A drone stands on two level runners, and this is the bar of one of them. A moulded clamp with a 20 mm bore, 58 mm long, grips it at mid-length, with an M3 bolt through the middle that lies 21 degrees from level; foam sleeves 120 mm long, with an 18.5 mm bore, are pushed over both ends, and ribbed plugs for an 18 mm bore close them. In a hard landing the runner takes 170 N, shared by both sleeves or all on one, and to stand on a slope the sleeves must reach at least 200 mm from the middle each way; it lives on wet grass, the shop cannot work carbon fibre, and 600 are needed a year.

Clamp and plugs set the section: 20 mm outside, 18 mm inside. G10 tube does not rust or dent on the field, and needs only a saw and a drill. I cut it to 524 mm, so each end is 262 mm from the middle, well past the 200 mm asked.

The middle of a sleeve is then about 205 mm out, 176 mm from the clamp's edge. With the load shared, 85 N gives 15 N m there; on a section modulus of 270 mm³ that is 55 MPa. A landing on one sleeve doubles it to about 110 MPa, which the laminate still bears.

The only hole is 3.2 mm, through the middle. As its bolt lies 21 degrees from level, it passes close to the neutral line of vertical bending and costs little strength.

The part in CadQuery (millimetres):

```python
"""Skid tube, of G10 despite the name carbon_tube below.

It is drawn upright, from one end at z = 0; the runner's middle is at z = 262, and the bolt's hole runs along x.
"""

import cadquery as cq

TUBE_WALL = 1
SKID_D = 20
SKID_L = 524
TEE_PIN_HOLE = 3.2


def ring(bore, d, length):
    return cq.Workplane("XY").circle(d / 2).circle(bore / 2).extrude(length)


def carbon_tube(d, length):
    return ring(d - 2 * TUBE_WALL, d, length)


d = SKID_D
length = SKID_L
holes = [(SKID_L / 2, TEE_PIN_HOLE)]

tube = carbon_tube(d, length)
for z, hole_d in holes:
    tube = tube.cut(
        cq.Workplane("YZ", origin=(0, 0, z)).circle(hole_d / 2).extrude(d, both=True)
    )

result = tube
```
